Please design the wheel centre for a toy farm tanker: 100,000 a year, two per toy. It should look like a deep-dished steel wheel with nuts, in yellow without paint.

Datum is the tyre's middle plane, on the axle's line; sizes in millimetres.

- **Tyre:** soft TPE, 17.5 wide. Its bore is 19.1 at two beads. Between them it is hollow, 28.6 across and 12.8 wide, centred on the datum. It must not come off either way in play, and cement doesn't hold it.
- **Axle:** 2.5 steel wire, knurled to about 2.66 at its end, which lies 0.7 inboard of the datum. It must turn with the hub.
- **Tank:** a fixed spacer, 5.6 across, ends 8.1 inboard. The hub runs against it with about 0.4 of play.

A leaning child puts 50 N on each wheel.

Both joints rely on squeeze, so I choose PP, which gives without cracking. It is injection moulded, parted at the outer edge of its ridge.

The tyre's outer bead sits on a 19.5 mm seat, stretched 2%. A 22 mm ridge just inside that bead stops the tyre moving inward. Eighteen ribs run back from the ridge, and their ends stop the inner bead, with 0.1 mm of play on each side. The ribs are sloped at the back, so the tyre pushes on from there.

The axle goes 7 mm into a blind 2.46 mm bore, and the knurl bites into it. The boss round the bore ends 7.7 mm inboard, which leaves the 0.4 mm of play at the spacer.

A solid hub would sink as it cooled. The front is dished 7 mm deep and the back is hollowed round the boss, leaving a 1.5 mm floor. Six nuts and a centre cap stand in the dish.

CAD program (FreeCAD, mm):

```python
"""Hub. About z, with the dish toward +z and the tyre's middle at z = 0."""

import math

import FreeCAD as App
import Part
from FreeCAD import Vector

LEAST_DRAFT = 0.6
PLAY = 0.1
EDGE_R = 0.4
HOLLOW_W = 12.8
RIM_D, RIM_W, RIM_Y, RIM_STEP, DISH_D, DISH_DEPTH = 19.5, 1, 8, 2, 15, 7
HUB_CAP_D, HUB_CAP_H, NUTS, NUT_AF, NUT_H, NUT_CIRCLE = 2.4, 4, 6, 1.3, 0.9, 4.6
RIDGE_D, RIDGE_Y, RIDGE_T = 22, HOLLOW_W / 2 - PLAY, 1  # snaps in behind the tyre's outer bead
FLUTES, FLUTE_W, FLUTE_LEAD = 18, 1, 0.7  # ribs that lead the outer bead up to the ridge; their ends stop the inner bead
HUB_BACK, HUB_BOSS_D, HUB_BOSS_Y = 8.4, 6, 7.7
AXLE_GRIP = 7
AXLE_CHAMFER = 0.3
HUB_BORE = 2.46
WALL = 1.5

O, X, Z = Vector(0, 0, 0), Vector(1, 0, 0), Vector(0, 0, 1)

floor, back, step = RIM_Y - DISH_DEPTH, -HUB_BOSS_Y, RIM_Y - RIM_STEP
rim, dish, ridge = RIM_D / 2, DISH_D / 2, RIDGE_D / 2


def revolved(points):
    """Solid about z from a closed outline of (x, z) points."""
    outline = Part.makePolygon([Vector(x, 0, z) for x, z in points])
    return Part.Face(outline).revolve(O, Z, 360)


def circles_at(shape, *heights):
    """Full circular edges about z at the given heights."""
    return [
        e for e in shape.Edges
        if len(e.Vertexes) == 1 and e.Vertexes[0].X > 1e-6
        and any(abs(e.Vertexes[0].Z - h) < 1e-6 for h in heights)
    ]


def polar(shape, count):
    """Copies of the shape, evenly spaced about z."""
    return [shape.rotated(O, Z, 360 / count * i) for i in range(count)]


# rim with its lead-in and ridge, and the stepped dish
hub = revolved([
    (0, floor - WALL), (rim - WALL - 0.3, floor - WALL), (rim - WALL - 0.1, -HUB_BACK), (rim - 0.5, -HUB_BACK), (rim - 0.15, 0.6 - HUB_BACK),
    (rim, RIDGE_Y - RIDGE_T - 0.5), (ridge, RIDGE_Y - RIDGE_T), (ridge, RIDGE_Y), (rim, RIDGE_Y), (rim, RIM_Y),
    (rim - RIM_W, RIM_Y), (dish + 0.7, step), (dish, step), (dish - 0.4, floor), (0, floor), (0, floor - WALL),
])
hub = hub.makeFillet(EDGE_R, circles_at(hub, RIM_Y, floor, floor - WALL))

# the rib is drawn with its length along y, then turned to point down
rib_x, rib_w = ridge - rim - PLAY, FLUTE_W / 2 + PLAY
draft = (2 * RIDGE_Y - RIDGE_T / 2) * math.tan(math.radians(LEAST_DRAFT))
rib = Part.makeWedge(
    rim - rib_x, RIDGE_T / 2 - RIDGE_Y, -rib_w, draft - rib_w, rim - rib_x + draft,
    rim + rib_x, RIDGE_Y, rib_w, rib_w - draft, rim + rib_x - draft,
)
rib.rotate(O, X, -90)
lead_in = revolved([  # the ribs' lead-in, with its seam on the side away from the rib
    (FLUTE_LEAD - ridge, -RIDGE_Y), (-ridge, -RIDGE_Y), (-ridge, 2 * FLUTE_LEAD - RIDGE_Y), (FLUTE_LEAD - ridge, -RIDGE_Y),
])
ribs = polar(rib.cut(lead_in), FLUTES)

# centre cap and wheel nuts
cap_base = Part.makeCone(HUB_BOSS_D / 2, HUB_BOSS_D / 2 - 0.4, NUT_H, Vector(0, 0, floor))
cap = Part.makeCone(HUB_CAP_D / 2 + 0.2, HUB_CAP_D / 2, HUB_CAP_H, Vector(0, 0, floor))
cap = cap.makeFillet(0.5, circles_at(cap, floor + HUB_CAP_H))
nut_r = NUT_AF / math.cos(math.pi / 6) / 2
hexagon = Part.makePolygon([
    Vector(NUT_CIRCLE + nut_r * math.cos(math.pi / 3 * i), nut_r * math.sin(math.pi / 3 * i), floor)
    for i in [0, 1, 2, 3, 4, 5, 0]
])
nuts = polar(Part.Face(hexagon).extrude(Vector(0, 0, NUT_H)), NUTS)

# boss, with a blind bore for the axle
boss = Part.makeCone(HUB_BOSS_D / 2 - PLAY, HUB_BOSS_D / 2, floor - WALL - back, Vector(0, 0, back))
bore = Part.makeCylinder(HUB_BORE / 2, AXLE_GRIP, Vector(0, 0, back))
mouth_r = HUB_BORE / 2 + AXLE_CHAMFER
mouth = Part.makeCone(mouth_r, 0, mouth_r / math.tan(math.radians(30)), Vector(0, 0, back))
boss = boss.cut(bore).cut(mouth)

result = hub.multiFuse(ribs + [cap_base, cap] + nuts + [boss]).removeSplitter()
Part.show(result)
```
